This cover closes an indoor door intercom, 50,000 a year, and carries its window, buttons, speaker and hung handset. From the middle of the case's back (x right, y up, z out, mm), the rear half meets it at z 22 on a 178 x 212 outline, with screws at -73, ±85 and 77, ±94; the tube's glass is at z 52.5, behind a 92 x 72 x 2 window centred on 30, 55 and a 100 x 92 frame on 30, 50; 15 mm caps with 18 mm flanges sit at 65, -55.5 and 65, -80, and a 40 mm speaker at -59, 0. A 3 mm lamp shines through at 65, -31; the button board is screwed on at x 51 and 79, y -55.5 and -80, against z 50.25, and the speaker's strap at -59, ±27, against z 28.1. The handset's ear face rests at z 42 round -59, 73, has a 30-degree lower shoulder with a notch sloping 35 degrees from vertical, may be dragged down with 150 N, and presses a 3 mm lever nose at y 59.5 to 64.5; three thumbwheels and the cord cross the left wall at the seam.

One piece has to locate all these neighbours, so I mould it in flame-rated ABS, 2.4 mm thick with 1.5 degrees of draft. The monitor side stands at z 63. The window's ledge is at z 58.5, which leaves 6 mm of air between window and glass for a leaning hand. The cradle side is lower, at z 48, with two pockets whose sides slope 30 degrees like the handset's shoulder.

A 16 mm wide tab juts out over the upper pocket's lower edge. Its 35-degree back turns the handset's weight into a pull toward the floor. That face is an undercut, so the core forms it through a window in the pocket and the tool needs no slide.

Round guides behind the button holes stop the caps' flanges. The lever's slot flares inward to lead the nose in as the case closes, and two keepers stand over its hub. The speaker sits in a ring behind six slots, and every screw boss is cored and filleted at its root.

CAD program (FreeCAD, mm):

```python
"""Front shell."""

import FreeCAD as App
import Part
from FreeCAD import Vector
from math import copysign, radians, tan

WALL, RIB, ROOT_R, DRAFT, RIB_DRAFT, SHUT_DRAFT, PLAY = 2.4, 1.5, 0.6, 1.5, 0.6, 3, 0.2
LIP_T, LIP_H = 1, 1.5
BOSS_D = 6.2
PILOT_D = 2.3
CASE_W, CASE_H, CASE_R, MONITOR_W, FACE_EDGE = 178, 212, 12, 118, 7
SEAM_Z = 22
CRADLE_Z = 48
FACE_Z = 63
CRADLE_EDGE = 4
MONITOR_X, CRADLE_X = (CASE_W - MONITOR_W) / 2, -MONITOR_W / 2
SURROUND_W = 100
SURROUND_H = 92
SURROUND_R = 5
SURROUND_Y = 50
PICTURE_W, PICTURE_H, PICTURE_Y = 82, 62, 55
RECESS_Z = 60.5
WINDOW_T = 2
WINDOW_R = 2
WINDOW_LAP = 5
LEDGE_W = 4
WINDOW_W, WINDOW_H, WINDOW_Z = PICTURE_W + 2 * WINDOW_LAP, PICTURE_H + 2 * WINDOW_LAP, RECESS_Z - WINDOW_T
BUTTON_D, BUTTON_X, BUTTON_PITCH, BUTTON_CHAMFER, LAMP_D, LAMP_Y = 15, 65, 24.5, 0.4, 3, -31
CAP_H = 8
FLANGE_D = 18
FLANGE_T = 1.2
STEM_GAP = 0.35
TACT_H = 5
TACT_TRAVEL = 0.25
BOARD_T = 1.6
KEYS_Y = -56
KEYS_SPAN = 28
BUTTON_YS, STROKE = [LAMP_Y - BUTTON_PITCH, LAMP_Y - 2 * BUTTON_PITCH], STEM_GAP + TACT_TRAVEL
CAP_Z, KEYS_HOLES = FACE_Z + STROKE - CAP_H, [(side * KEYS_SPAN / 2, y - KEYS_Y) for y in BUTTON_YS for side in (-1, 1)]
KEYS_TOP = CAP_Z - STEM_GAP - TACT_H
HAND_EDGE = 3.5
EAR_DEPTH = 21
SHOULDER_Y = 51
SEAT_H = 5
GASKET_SET = 2
DIP_L = 81
DIP_DEPTH = 7
POCKET_W, POCKET_L, POCKET_Y, POCKET_Z, POCKET_SLOPE = 39, 45, 73, FACE_Z - EAR_DEPTH, 30
TAB_W = 16
TAB_REACH = 3.5
TAB_Z = 2.5
LIFT_ANGLE = 35
PIVOT_Y = 91
PIVOT_Z = 25
HUB_D = 4
HUB_L = 10
LEVER_T = 3
NOSE_ARMS = (15, 31.5)
DIP_Z = CRADLE_Z - DIP_DEPTH
TAB_Y = SHOULDER_Y - TAB_Z * tan(radians(POCKET_SLOPE))
SPEAKER_D = 40
SPEAKER_H = 8.5
SOUND_SLOTS = 6
SOUND_PITCH = 4.5
STRAP_SPAN = 54
STRAP_Z = DIP_Z - WALL - GASKET_SET - SPEAKER_H
STRAP_SCREWS = [(CRADLE_X, side * STRAP_SPAN / 2) for side in (-1, 1)]
SCREW_PAIRS = (-73, 85, 32, POCKET_Z, POCKET_Z), (77, 94, 45, FACE_Z, RECESS_Z)
CASE_SCREWS = [(x, side * y, z, face) for x, y, z, *faces in SCREW_PAIRS for side, face in zip((-1, 1), faces)]
MAIN_Z = 12.5
WHEEL_D = 26
WHEEL_T = 3
WHEEL_X = -77.5
WHEEL_Y = 43.5
WHEEL_PITCH = 29
POT_H = 15
FLAT_L = 6
WHEELS = {name: (WHEEL_X, WHEEL_Y - k * WHEEL_PITCH) for k, name in enumerate(("volume", "brightness", "contrast"))}
MAIN_TOP = MAIN_Z + BOARD_T
WHEEL_Z = MAIN_TOP + POT_H - FLAT_L
CORD_Y = -33
GROOVE_D = 5.4


def polygon(points):
    """A flat face with these corners."""
    return Part.Face(Part.makePolygon([*points, points[0]]))


def wedge(w, h, z0, z1, dx, dy):
    """A rectangle at z0 whose sides come in by dx and dy toward z1."""
    (low, x0, y0), (high, x1, y1) = sorted([(z0, w / 2, h / 2), (z1, w / 2 - dx, h / 2 - dy)])
    body = Part.makeWedge(-x0, low, -y0, -y1, -x1, x0, high, y0, y1, x1)
    return body.rotated(Vector(0, 0, 0), Vector(1, 0, 0), 90)  # makeWedge narrows along y


def block(w, h, r, z0, z1, angle=RIB_DRAFT, edge=0):
    """A rounded rectangle at z0 that narrows by its draft toward z1, where its edge may be rounded."""
    if angle < 0:  # widens toward z1, so it is drawn from there
        grow = abs(z1 - z0) * tan(radians(-angle))
        return block(w + 2 * grow, h + 2 * grow, r and r + grow, z1, z0, -angle)
    shrink = abs(z1 - z0) * tan(radians(angle))
    if r:
        corner = turned((0, z0), (r, z0), (r - shrink, z1), (0, z1), angle=90)
        parts = [wedge(w - 2 * r, h, z0, z1, 0, shrink)]
        for k, (x, y) in enumerate(((1, 1), (-1, 1), (-1, -1), (1, -1))):
            quarter = corner.rotated(Vector(0, 0, 0), Vector(0, 0, 1), 90 * k)
            parts.append(quarter.translated(Vector(x * (w / 2 - r), y * (h / 2 - r), 0)))
        body = wedge(w, h - 2 * r, z0, z1, shrink, 0).multiFuse(parts).removeSplitter()
    else:
        body = wedge(w, h, z0, z1, shrink, shrink)
    if edge:
        end = min(body.Faces, key=lambda f: abs(f.CenterOfMass.z - z1))
        body = body.makeFillet(edge, end.Edges)
    return body


def turned(*outline, angle=360):
    """An outline of (radius, z), revolved about Z."""
    return polygon([Vector(r, 0, z) for r, z in outline]).revolve(Vector(0, 0, 0), Vector(0, 0, 1), angle)


def post(d, z0, z1, angle=RIB_DRAFT):
    """A circle at z0 that narrows by its draft toward z1."""
    return turned((0, z0), (d / 2, z0), (d / 2 - abs(z1 - z0) * tan(radians(angle)), z1), (0, z1))


def boss(d, z0, z1):
    """A post that grows out of a wall at z0 with a fillet."""
    root = post(d + 2.5 * ROOT_R, z0, z0 + copysign(ROOT_R, z0 - z1))
    body = post(d, z0, z1).fuse(root)
    foot = [e for e in body.Edges if isinstance(e.Curve, Part.Circle) and abs(e.Curve.Radius - d / 2) < 1e-5]
    return body.makeFillet(ROOT_R, foot)


def lip(w, h, r, z, play=0):
    """The locating lip along a seam; with play, the rebate that takes it."""
    outer, inner = (
        block(w - 2 * inset, h - 2 * inset, r - inset, z, z + LIP_H + play, 0)
        for inset in (WALL - LIP_T - play, WALL + 5 * play)
    )
    return outer.cut(inner)


def tab_slope(y, floor):
    """The point at y on the slope by which the handset hangs."""
    return y, floor + TAB_Z + (y - TAB_Y) * tan(radians(LIFT_ANGLE))


def shut_off(floor, z, width, below):
    """The opening through which a mould's core, coming from z, forms that slope."""
    foot, tip = tab_slope(TAB_Y - 0.6, floor), tab_slope(TAB_Y + TAB_REACH + PLAY, floor)
    lean = abs(z - tip[1]) * tan(radians(SHUT_DRAFT))
    side = [(TAB_Y - below, foot[1]), foot, tip, (tip[0] + lean, z), (TAB_Y - below - lean, z)]
    # Seen along y, the core is width wide at the tip and goes on narrowing past it
    base, end, end_z = width / 2 + lean, width / 2 - lean, 2 * tip[1] - z
    front = [(-base, z), (base, z), (end, end_z), (-end, end_z)]
    along_x = polygon([Vector(-width, y, h) for y, h in side]).extrude(Vector(2 * width, 0, 0))
    along_y = polygon([Vector(x, -CASE_H, h) for x, h in front]).extrude(Vector(0, 2 * CASE_H, 0))
    return along_x.common(along_y)


def front_form(inset=0):
    """The front shell's outer form; with an inset, the room inside it."""
    height, corner, deck = CASE_H - 2 * inset, CASE_R - inset, CRADLE_Z - inset
    grow = 2 * inset * tan(radians(45 - POCKET_SLOPE / 2))
    pocket = block(POCKET_W + grow, POCKET_L + grow, 0, POCKET_Z - inset, deck, -POCKET_SLOPE)
    pocket = pocket.makeFillet(HAND_EDGE + inset, [e for e in pocket.Edges if e.BoundBox.ZLength > 1])
    pocket = pocket.makeFillet(2 + inset, min(pocket.Faces, key=lambda f: f.CenterOfMass.z).Edges)
    # Cradle, with its dip and pockets, and the monitor beside it
    top = DIP_L / 2 + inset * tan(radians(22.5))
    bottom = top - DIP_DEPTH
    steps = [(-top, deck), (-bottom, DIP_Z - inset), (bottom, DIP_Z - inset), (top, deck)]

    def on_rim(edge):
        c = edge.CenterOfMass
        return c.z > DIP_Z - CRADLE_EDGE and (abs(c.x) > 1 or abs(c.y) > DIP_L)

    profile = [(-CASE_H, 0), (-CASE_H, deck), *steps, (CASE_H, deck), (CASE_H, 0)]
    body = polygon([Vector(-CASE_W, y, z) for y, z in profile]).extrude(Vector(2 * CASE_W, 0, 0))
    for z, r in ((DIP_Z - inset, CRADLE_EDGE + 1 + inset), (deck, CRADLE_EDGE + 1 - inset)):
        bends = [e for e in body.Edges if e.BoundBox.XLength > CASE_W and abs(e.CenterOfMass.z - z) < 0.01]
        body = body.makeFillet(r, bends)
    body = body.common(block(CASE_W - 2 * inset, height, corner, SEAM_Z, FACE_Z, DRAFT)).removeSplitter()
    body = body.makeFillet(CRADLE_EDGE - inset, [e for e in body.Edges if on_rim(e)])
    body = body.cut(Part.makeBox(CASE_W, 2 * CASE_H, FACE_Z, Vector(0, -CASE_H, 0)))
    for side in (1, -1):
        body = body.cut(pocket.translated(Vector(CRADLE_X, side * POCKET_Y, 0)))
    rims = [
        e
        for face in body.Faces if face.CenterOfMass.z > deck - 0.01
        for wire in face.Wires if not wire.isSame(face.OuterWire)
        for e in wire.Edges
    ]
    body = body.makeFillet(3 - inset, rims)
    monitor = block(MONITOR_W - 2 * inset, height, corner, SEAM_Z, FACE_Z - inset, DRAFT, FACE_EDGE - inset)
    body = body.fuse(monitor.translated(Vector(MONITOR_X, 0, 0))).removeSplitter()
    # Recess for the surround, and in it a deeper one for the window
    grow = PLAY + inset
    for y, w, h, r, z in ((SURROUND_Y, SURROUND_W, SURROUND_H, SURROUND_R, RECESS_Z), (PICTURE_Y, WINDOW_W, WINDOW_H, WINDOW_R, WINDOW_Z)):
        recess = block(w + 2 * grow, h + 2 * grow, r + grow, z - inset, FACE_Z, -DRAFT)
        body = body.cut(recess.translated(Vector(MONITOR_X, y, 0)))
    return body


def tab_window():
    return shut_off(POCKET_Z, SEAM_Z, TAB_W + 0.6, 4).translated(Vector(CRADLE_X, 0, 0))


def wheel_notches():  # their edges also keep the wheels on their shafts
    notch = block(4 * WALL, WHEEL_D - 4, 0, SEAM_Z, WHEEL_Z + WHEEL_T + 1, SHUT_DRAFT)
    return [notch.translated(Vector(-CASE_W / 2, y, 0)) for _, y in WHEELS.values()]


def sound_slot(length, width):
    """The outline of a slot along x, as a face."""
    x, r = (length - width) / 2, width / 2
    return Part.Face(Part.Wire([
        Part.LineSegment(Vector(-x, -r, 0), Vector(x, -r, 0)).toShape(),
        Part.Arc(Vector(x, -r, 0), Vector(x + r, 0, 0), Vector(x, r, 0)).toShape(),
        Part.LineSegment(Vector(x, r, 0), Vector(-x, r, 0)).toShape(),
        Part.Arc(Vector(-x, r, 0), Vector(-x - r, 0, 0), Vector(-x, -r, 0)).toShape(),
    ]))


inside, deck, floor = FACE_Z - WALL, DIP_Z - WALL, POCKET_Z - WALL
bosses = [*CASE_SCREWS, *[(BUTTON_X + x, KEYS_Y + y, KEYS_TOP, FACE_Z) for x, y in KEYS_HOLES],
          *[(x, y, STRAP_Z, DIP_Z) for x, y in STRAP_SCREWS]]
p = front_form().cut(front_form(WALL)).cut(lip(CASE_W, CASE_H, CASE_R, SEAM_Z, PLAY))

# Screen opening inside the window's ledge, button guides and lamp hole
opening = block(WINDOW_W - 2 * LEDGE_W, WINDOW_H - 2 * LEDGE_W, WINDOW_R, WINDOW_Z - WALL, WINDOW_Z)
p = p.cut(opening.translated(Vector(MONITOR_X, PICTURE_Y, 0)))
for y in BUTTON_YS:
    p = p.fuse(post(FLANGE_D, inside, CAP_Z + FLANGE_T).translated(Vector(BUTTON_X, y, 0)))
    p = p.cut(post(BUTTON_D + 2 * PLAY, FACE_Z, CAP_Z, -RIB_DRAFT).translated(Vector(BUTTON_X, y, 0)))
button_rims = [
    e for e in p.Edges
    if any((e.CenterOfMass - Vector(BUTTON_X, y, FACE_Z)).Length < 0.1 for y in BUTTON_YS)
]
p = p.makeChamfer(BUTTON_CHAMFER, button_rims)
p = p.cut(post(LAMP_D + PLAY, FACE_Z, inside, 0).translated(Vector(BUTTON_X, LAMP_Y, 0)))

# Tab on which the handset hangs
tip = TAB_Y + TAB_REACH
side_view = [tab_slope(TAB_Y - 1, POCKET_Z), tab_slope(tip, POCKET_Z), (tip, CRADLE_Z), (TAB_Y - 5, CRADLE_Z)]
tab = polygon([Vector(CRADLE_X - TAB_W / 2, y, z) for y, z in side_view]).extrude(Vector(TAB_W, 0, 0))
tab = tab.makeFillet(2, [e for e in tab.Edges if e.BoundBox.ZLength > 0.1 and e.BoundBox.YLength < 0.01])
p = p.fuse(tab).cut(tab_window())

# Slot for the hook lever, flared inside to lead its nose in, and keepers over its hub
slot = block(LEVER_T + 1.4, NOSE_ARMS[1] - NOSE_ARMS[0] + 2, 0.6, POCKET_Z, floor, -15)
p = p.cut(slot.translated(Vector(CRADLE_X, PIVOT_Y - sum(NOSE_ARMS) / 2, 0)))
keeper = block(RIB, 7, 0, floor, PIVOT_Z + HUB_D / 2 + 2 * PLAY)
for side in (-1, 1):
    p = p.fuse(keeper.translated(Vector(CRADLE_X + side * (LEVER_T + HUB_L) / 4, PIVOT_Y, 0)))

# Speaker seat and sound slots
p = p.fuse(boss(SPEAKER_D + 2 * (PLAY + RIB), deck, deck - SEAT_H).translated(Vector(CRADLE_X, 0, 0)))
p = p.cut(post(SPEAKER_D + 2 * PLAY, deck, deck - SEAT_H, -RIB_DRAFT).translated(Vector(CRADLE_X, 0, 0)))
sound = sound_slot(22, 1.8).extrude(Vector(0, 0, WALL))
for k in range(SOUND_SLOTS):
    p = p.cut(sound.translated(Vector(CRADLE_X, (k - (SOUND_SLOTS - 1) / 2) * SOUND_PITCH, deck)))

# Screw bosses, and notches for the thumbwheels and the cord
for x, y, z, face in bosses:
    p = p.fuse(boss(BOSS_D, face - WALL, z).translated(Vector(x, y, 0)))
    p = p.cut(post(PILOT_D, z, face - 0.75 * WALL).translated(Vector(x, y, 0)))
for notch in wheel_notches():
    p = p.cut(notch)
p = p.cut(Part.makeCylinder(GROOVE_D / 2, 2 * WALL, Vector(-CASE_W / 2, CORD_Y, SEAM_Z), Vector(1, 0, 0)))

result = p.removeSplitter()
Part.show(result)
```
